The lithium cell of a prosthetic knee sits at the front of the shin, where people bump into steps and table legs. This part shuts in the cell and the board below it.

Requirements (x across, y up the shin, z forward from the frame's seat):
- It closes onto a tray of 50 x 149 mm, corner radius 10, centred on y = 31, whose rim is at z = 2.3.
- A foam seal, 2 mm wide, lies inside that rim round a 37 x 140 mm opening with 6.5 mm corners. It has to be pressed down to z = 2.3.
- Six M2.5 threads in the frame, behind the tray, at x = ±22.6, y = -24, 31 and 86.
- Cell: 34 mm wide, long edges rounded by 3 mm, front face at z = 11.6, y from 46 to 98. It must not be touched.
- A shin cover lies in front, at z = 15.5 on the centreline, curving back to about 13 at x = ±19.
- A knock must pass into the frame, not the cell. IP54.
- 4,000 a year, opened for service.

The guard has to take a blow without reaching the cell, in the little depth that the cover leaves. Glass-filled PA6 is stiff and tough, and a moulding gives box and flange in one piece.

The box has 1.5 mm walls round the 37 x 140 mm opening. Its roof is 3 mm thick, from z = 10.6 to 13.6: 1 mm over a cell that is 2 mm thinner than the brief's. Outer edges are rounded by 4 mm, since a square edge would touch the curved cover, and the inside by 2.3. All walls have 1 degree of draft.

A 2 mm flange with the tray's outline lies on the rim and stops there, so the seal can't be crushed. Six 2.8 mm holes let the screws reach through guard and tray into the frame. They clamp both at once, and a knock goes down the walls and through the rim to the frame, as long as the roof stays off the cell. The screws also make it easy to open for a new cell.

Over the brief's cell there is room only for a 1.5 mm roof with a gap of half a millimetre, and that doesn't stay off it in a hard knock. Moist glass-filled PA6 has a modulus of about 6,000 MPa, so even with its edges held fast, 100 N on the middle of the 37 mm span bends a 1.5 mm roof by the whole half millimetre, and a shin swung against a table leg easily gives 300 N. The electronics designer is therefore asked for a cell 2 mm thinner, with its front at z = 9.6, which costs about a fifth of its charge, and to keep the board's parts below z = 9.6 too. With 1 mm to bend, the 3 mm roof reaches the cell only at about 650 N, even if the walls let its edges turn; knocks on a fitted leg still have to prove it. No guard may be made before the thinner cell is settled. The thicker cell must never be fitted under this guard: its front would stand 1 mm into the roof, and the screws would press on it.

The model, in FreeCAD, has the 3 mm roof, made for the cell with its front at z = 9.6.

```python
"""Battery guard. Shuts cell and main board in, and takes a knock on the shin to the frame."""

import math

import FreeCAD as App
import Part
from FreeCAD import Vector

SIDES = (-1, 1)
DRAFT = 1
TRAY_SIZE = (50, 149, 10)
TRAY_MIDDLE = 31
TRAY_RIM = 2.3
TRAY_SCREWS = [(side * 22.6, y) for side in SIDES for y in (-24, 31, 86)]
GUARD_ROOM, GUARD_WALL, GUARD_TOP, GUARD_EDGE, GUARD_FLANGE = (37, 140, 6.5), 1.5, 13.6, 4, 2  # the lid over cell and main board
GUARD_COVE = 2.3
GUARD_ROOF = 3  # leaves 1 mm to bend over a cell with its front at z = 9.6
SMALL_HOLE = 2.8


def tray_plan(size=TRAY_SIZE, grow=0, z=0):
    x, y, r = size[0] / 2 + grow, size[1] / 2 + grow, size[2] + grow
    low, high = TRAY_MIDDLE - y, TRAY_MIDDLE + y
    up = Vector(0, 0, 1)
    return Part.Wire([
        Part.makeLine(Vector(x, low + r, z), Vector(x, high - r, z)),
        Part.makeCircle(r, Vector(x - r, high - r, z), up, 0, 90),
        Part.makeLine(Vector(x - r, high, z), Vector(-x + r, high, z)),
        Part.makeCircle(r, Vector(-x + r, high - r, z), up, 90, 180),
        Part.makeLine(Vector(-x, high - r, z), Vector(-x, low + r, z)),
        Part.makeCircle(r, Vector(-x + r, low + r, z), up, 180, 270),
        Part.makeLine(Vector(-x + r, low, z), Vector(x - r, low, z)),
        Part.makeCircle(r, Vector(x - r, low + r, z), up, 270, 360),
    ])


def drafted_block(grow, top, edge):
    """Block over the room's plan, drafted inwards from the rim up, with its top edge rounded."""
    shrink = (top - TRAY_RIM) * math.tan(math.radians(DRAFT))
    block = Part.makeLoft([
        tray_plan(GUARD_ROOM, grow, TRAY_RIM),
        tray_plan(GUARD_ROOM, grow - shrink, top),
    ], True, True)
    return block.makeFillet(edge, [e for e in block.Edges if e.CenterOfMass.z > top - 0.01])


def guard_room():
    return drafted_block(0, GUARD_TOP - GUARD_ROOF, GUARD_COVE)


guard = Part.Face(tray_plan(z=TRAY_RIM)).extrude(Vector(0, 0, GUARD_FLANGE))
guard = guard.fuse(drafted_block(GUARD_WALL, GUARD_TOP, GUARD_EDGE)).removeSplitter()
guard = guard.cut(guard_room())
for x, y in TRAY_SCREWS:
    guard = guard.cut(Part.makeCylinder(SMALL_HOLE / 2, GUARD_TOP, Vector(x, y, 0)))

result = guard
Part.show(result)
```
